Frame of a lit 92 x 92 x 25 mm computer fan; it carries motor, bearing and light. Datum: the fan's centre, z toward the intake.

- Mounting: wire hooks or 4 mm rivets on an 82.5 mm square, on faces at z = ±11.5, up to 14 N each.
- Two light rims, 92 mm in diameter, snap in from the faces by four 3 mm barbs on the diagonals. They leave z = ±4 free at the outside.
- LED strip, 4 x 1.2 x 275 mm, between the rims.
- Impeller: sweeps 79 mm, 2,000 rpm.
- Bronze sleeve, 6.54 x 10 mm, at the centre.
- Shaft, 3 mm, back to z = -7.8. Behind the sleeve it carries a 4.6 mm rubber ring and a 6 mm retaining washer, down to z = -6.9; in front of the sleeve, a 5 mm thrust washer and another such ring.
- Stator: bore 8.8 mm, z = -6.3 to 4.3, keyed to one angle.
- Circuit board: 30 mm, 1 mm thick, one flat, at z = -9.3. It is soldered from behind, and five wires leave it.
- Rubber cap, 7.8 x 2 mm, behind the sleeve.
- Up to 70 °C. 200,000 a year.

So many seats in one piece call for injection moulding, and the warm motor for PBT with 30% glass.

A band 8 mm wide joins four pairs of corner lugs, each 3 mm thick at its root and 2.7 mm at its hole. The strip lies inside the band, and the rims seat against its edges. The room between front and rear lugs can't open along the axis, so two slides form it, together with the barb windows.

Four struts, 2.5 mm thick, carry the motor plate. One is 9 mm wide and has a channel for the wires; the others are 3.5 mm. The plate has a pocket with a flat for the board, and openings under the solder pads.

The bearing tube is moulded in one with the plate, so sleeve and stator share an axis. Its 6.5 mm bore presses on the sleeve by 0.04 mm. A step and an off-centre key outside locate the stator. After assembly a hot punch spreads the tube's mouth, outward over the stator and inward over the sleeve.

The model, in CadQuery:

```python
"""Fan frame."""

from math import cos, radians, sin, sqrt, tan
import cadquery as cq

DRAFT = 1
LEAN = tan(radians(DRAFT))
FAN_W, FAN_T, FAN_HOLES, FAN_HOLE_D = 92, 25, 82.5, 4.3
FAN_R = FAN_W / 2
WALL, PLAY = 1.5, 0.1
BAND_W, BAND_R, BORE_R = 8, 44.2, 40.2
LUG_FACE, LUG_T, LUG_ANGLE, LUG_CHAMFER, LUG_R = 11.5, 3, 28, 3.5, 6
PAD_D, PAD_AT, LIP_W, LIP_H = 5.4, (42, 34.2), 2.6, 0.6
EDGE_W, EDGE_R = 1.3, 53.5  # each end of a lug has a raised edge, which dies away at this radius
ARROW = [(45, -1.6), (49, -1.6), (50.8, -2.8), (54.3, 0), (50.8, 2.8), (49, 1.6), (45, 1.6)]
STRUT_Z, STRUT_T, STRUT_W, LEAD_STRUT_W, STRUT_TURN = -10.8, 2.5, 3.5, 9, 279
MOTOR_PLATE_R, BRIDGE_T = 16.5, 2
LEAD_Y, LEAD_W, LEAD_D = MOTOR_PLATE_R - LEAD_STRUT_W / 2, 6.2, 1.1  # channel behind the wide strut
LEAD_PINCH = 0.6  # the channel's depth where the rear rim grips the lead
PEEP_X, PEEP_D = 33, 5
BARB_W = 3
BARB_H = 1.8
BARB_PLAY = 0.15
SHAFT_D = 3
SLEEVE_D = 6.5
SLEEVE_L = 10
PRESS = 0.04
TUBE_D, TUBE_FOOT_D, SHOULDER_D, POCKET_D, CAP_SEAT_D = 8.8, 10.2, 5.4, 6.6, 7.3
KEY_W, KEY_R, STAKE_H, STAKE_STOCK = 1, 4.9, 1.3, 3
CAP_D = 7.8
CAP_T = 2
STATOR_D = 24
SHOE_R = 10.6
STATOR_Z = -3  # the stack stands behind the magnet's middle, and so draws the rotor back onto its thrust washer
STATOR_TURN, LAMINATIONS, LAMINATION_T = 45, 8, 0.5
STATOR_H = LAMINATIONS * LAMINATION_T
INSULATOR_T = 0.8
CHEEK_H = 2.5
COIL_OUT = SHOE_R - PLAY - INSULATOR_T
STEP_Z, STAKE_Z = STATOR_Z - INSULATOR_T - CHEEK_H, STATOR_Z + STATOR_H + INSULATOR_T + CHEEK_H
TERMINAL_R = (COIL_OUT + STATOR_D / 2) / 2
TERMINAL_TEETH = (90, 180, 270)
BOARD_D = 30
BOARD_T = 1
BOARD_HOLE_D = 10.8
BOARD_FLAT = 14
SOLDER_HOLE_D = 4
BOARD_Z = STRUT_Z + WALL


def polar(r, angle):
    return r * cos(radians(angle)), r * sin(radians(angle))


COIL_PADS = [polar(TERMINAL_R, STATOR_TURN + tooth) for tooth in TERMINAL_TEETH]


def turned(profile):
    """A body of revolution about z."""
    return cq.Workplane("XZ").polyline(profile).close().revolve(360, (0, 0, 0), (0, 1, 0))


def turned_plane(z, turn=STRUT_TURN):
    """A level workplane with its x axis along the wide strut, unless another turn is given."""
    return cq.Workplane("XY", origin=(0, 0, z)).transformed(rotate=(0, 0, turn))


def struts():
    """Four struts that leave the motor plate at a tangent; the wide one carries the lead."""
    spider = cq.Workplane("XY")
    for k, width in enumerate((LEAD_STRUT_W, STRUT_W, STRUT_W, STRUT_W)):
        strut = (
            turned_plane(STRUT_Z, STRUT_TURN + 90 * k)
            .moveTo(FAN_R / 2, MOTOR_PLATE_R - width / 2)
            .rect(FAN_R, width)
            .extrude(FAN_T / 2, taper=DRAFT)
        )
        spider = spider.add(strut)
    return spider


def lead_channel():
    rim = make_disc(2 * FAN_W, LEAD_D, 2 * BORE_R).translate((0, 0, STRUT_Z + LEAD_PINCH))
    return (
        turned_plane(STRUT_Z)
        .moveTo(2 + FAN_R / 2, LEAD_Y)
        .rect(FAN_R, LEAD_W)
        .extrude(LEAD_D + 2 * PLAY)
        .cut(rim)
    )


def lug_gap():
    """The room between front and rear lugs, with the windows for the rims' barbs."""
    r, z, flare = FAN_R + PLAY + WALL, LUG_FACE - LUG_T, 1.5 * LEAN * FAN_W
    windows = (
        cq.Workplane("YZ")
        .rarray(FAN_W / sqrt(2), BAND_W + BARB_H + 2 * BARB_PLAY, 2, 2)
        .rect(BARB_W, BARB_H)
        .extrude(FAN_R, both=True)
    )
    return (
        turned([(r, -z), (r + FAN_W, -z - flare), (r + FAN_W, z + flare), (r, z)])
        .edges(cq.selectors.RadiusNthSelector(0))
        .fillet(1)
        .union(windows)
        .cut(cq.Workplane("XY").cylinder(FAN_T, FAN_R))
    )


def lug_outline(z, inset=0):
    root, corner = polar(BORE_R, LUG_ANGLE), (FAN_R, FAN_R - LUG_CHAMFER)
    setback = LUG_R * tan(radians(45 - LUG_ANGLE / 2))  # from the sharp end to where its round begins
    start = polar(FAN_R / cos(radians(LUG_ANGLE)) - setback, LUG_ANGLE)
    finish = (FAN_R, FAN_R * tan(radians(LUG_ANGLE)) + setback)
    outline = (
        cq.Workplane("XY", origin=(0, 0, z))
        .moveTo(*root)
        .lineTo(*start)
        .tangentArcPoint(finish, relative=False)
        .lineTo(*corner)
        .lineTo(*corner[::-1])
        .lineTo(*finish[::-1])
        .tangentArcPoint(start[::-1], relative=False)
        .lineTo(*root[::-1])
        .close()
    )
    return outline.offset2D(-inset) if inset else outline


def make_support():
    """The motor plate on its struts, with the bearing tube."""
    band, web = BAND_W / 2, STRUT_Z + STRUT_T
    sleeve, mouth, cap = SLEEVE_L / 2, STAKE_Z + STAKE_STOCK, STRUT_Z + CAP_T
    support = (
        turned_plane(STRUT_Z)
        .circle(MOTOR_PLATE_R + PLAY)
        .extrude(STRUT_T)
        .union(struts())
        .intersect(turned([
            (0, STRUT_Z), (BORE_R + WALL, STRUT_Z), (BORE_R + WALL + 0.6, -band), (BAND_R + 1, -band),
            (BAND_R + 1, BRIDGE_T - band), (BORE_R + 0.2, BRIDGE_T - band), (BORE_R, web), (0, web),
        ]))
        .cut(board_outline(2 * PLAY).extrude(BOARD_T))
        .cut(lead_channel())
        .cut(turned_plane(STRUT_Z).moveTo(PEEP_X, LEAD_Y).circle(PEEP_D / 2).extrude(FAN_T))
    )
    # openings under the solder pads
    opening = (
        turned_plane(STRUT_Z)
        .moveTo(-2 + BOARD_D / 4, BOARD_HOLE_D / 2 + 0.3 + BOARD_D / 4)
        .rect(BOARD_D / 2, BOARD_D / 2)
        .extrude(WALL)
        .intersect(turned_plane(STRUT_Z).circle(BOARD_D / 2 + 2 * PLAY).extrude(WALL))
    )
    solder_holes = turned_plane(STRUT_Z).pushPoints(COIL_PADS).circle(SOLDER_HOLE_D / 2).extrude(WALL)
    support = support.cut(opening).cut(solder_holes)
    # Bearing tube
    tube = turned([
        (0, STRUT_Z), (TUBE_FOOT_D / 2 + PLAY, STRUT_Z), (TUBE_FOOT_D / 2, STEP_Z), ((TUBE_D + PLAY) / 2, STEP_Z),
        (TUBE_D / 2, STATOR_Z), (TUBE_D / 2, STATOR_Z + STATOR_H), (TUBE_D / 2 - PLAY, mouth), (0, mouth),
    ])
    key = (  # this key times the stator to the Hall chip
        turned_plane(STEP_Z, STRUT_TURN + STATOR_TURN)
        .moveTo((KEY_R + PLAY) / 2, KEY_W / 2)
        .rect(KEY_R + PLAY, KEY_W)
        .extrude(STATOR_Z + STATOR_H - STEP_Z, taper=0.6)
    )
    bore = turned([
        (0, STRUT_Z), (CAP_D / 2 + PLAY, STRUT_Z), (CAP_SEAT_D / 2, STRUT_Z + 0.5), (CAP_SEAT_D / 2, cap),
        (POCKET_D / 2, cap), (POCKET_D / 2 - PLAY, -sleeve - 1), (SHOULDER_D / 2, -sleeve - 1),
        (SHOULDER_D / 2, -sleeve), (SLEEVE_D / 2, -sleeve), (SLEEVE_D / 2, 1), (SLEEVE_D / 2 + PLAY, mouth),
        (0, mouth),
    ])
    return support.union(tube).union(key).cut(bore)


def make_lug():
    """The front half of one lug, with all that is raised on its face."""
    rise = FAN_T / 2 - LUG_FACE
    edges = (
        lug_outline(LUG_FACE, 3 * PLAY)
        .extrude(rise)
        .cut(lug_outline(LUG_FACE, EDGE_W).extrude(rise))
        .intersect(turned([
            (0, LUG_FACE), (EDGE_R, LUG_FACE), (EDGE_R - LUG_R, LUG_FACE + 2 * rise), (0, LUG_FACE + 2 * rise),
        ]))
    )
    # raised pads
    arrow = turned_plane(LUG_FACE, 45).polyline(ARROW).close().extrude(rise)
    pads = (
        cq.Workplane("XY", origin=(0, 0, LUG_FACE))
        .pushPoints([PAD_AT, PAD_AT[::-1]])
        .circle(PAD_D / 2)
        .extrude(rise)
    )
    lip = (  # a lip rises toward the rim
        cq.Workplane("XZ")
        .polyline([
            (FAN_R, LUG_FACE), (FAN_R + LIP_W, LUG_FACE),
            (FAN_R + WALL / 2, LUG_FACE + LIP_H), (FAN_R, LUG_FACE + LIP_H),
        ])
        .close()
        .revolve(88 - 2 * LUG_ANGLE, (0, 0, 0), (0, 1, 0))
        .rotate((0, 0, 0), (0, 0, 1), LUG_ANGLE + 1)
    )
    return lug_outline(0).extrude(LUG_FACE, taper=DRAFT).union(arrow).union(pads).union(lip).union(edges)


def moulded_frame():
    """The fan frame before its bearing tube is staked."""
    band, seat = BAND_W / 2, FAN_R + PLAY
    lug = make_lug()
    half = turned([(0, 0), (FAN_R, 0), (FAN_R - band * LEAN, band), (0, band)])
    for k in range(4):
        half = half.union(lug.rotate((0, 0, 0), (0, 0, 1), 90 * k))
    half = half.cut(turned([(0, band), (seat, band), (seat + FAN_T * LEAN, band + FAN_T), (0, band + FAN_T)]))
    holes = (
        cq.Workplane("XY")
        .rarray(FAN_HOLES, FAN_HOLES, 2, 2)
        .circle(FAN_HOLE_D / 2)
        .extrude(FAN_T, both=True)
    )
    return (
        half.union(half.mirror("XY"))
        .cut(turned([(0, -band), (BAND_R, -band), (BAND_R + BAND_W * LEAN, band), (0, band)]))
        .cut(lug_gap())
        .cut(holes)
        .union(make_support())
    )


def make_disc(diameter, thickness, hole):
    return cq.Workplane("XY").circle(diameter / 2).circle(hole / 2).extrude(thickness)


def make_sleeve():
    r, end = (SLEEVE_D + PRESS) / 2, SLEEVE_L / 2
    half = [(SHAFT_D / 2, end), (r - 0.5, end), (r - 0.15, end - 0.3), (r, end - 0.3)]
    return turned(half + [(x, -z) for x, z in half[::-1]])


def board_outline(play=0):
    r, flat = BOARD_D / 2 + play, BOARD_FLAT + play  # the flat keys it in the motor plate
    y = sqrt(r**2 - flat**2)
    return turned_plane(BOARD_Z).moveTo(-flat, -y).threePointArc((r, 0), (-flat, y)).close()


# A hot punch upsets the tube's mouth, outward over the stator and inward over the sleeve
stock = cq.Workplane("XY", origin=(0, 0, STAKE_Z)).circle(TUBE_FOOT_D / 2).extrude(STAKE_STOCK)
stake = make_disc(TUBE_FOOT_D, STAKE_H, SHOULDER_D).translate((0, 0, STAKE_Z)).cut(make_sleeve())

result = moulded_frame().cut(stock).union(stake)
```
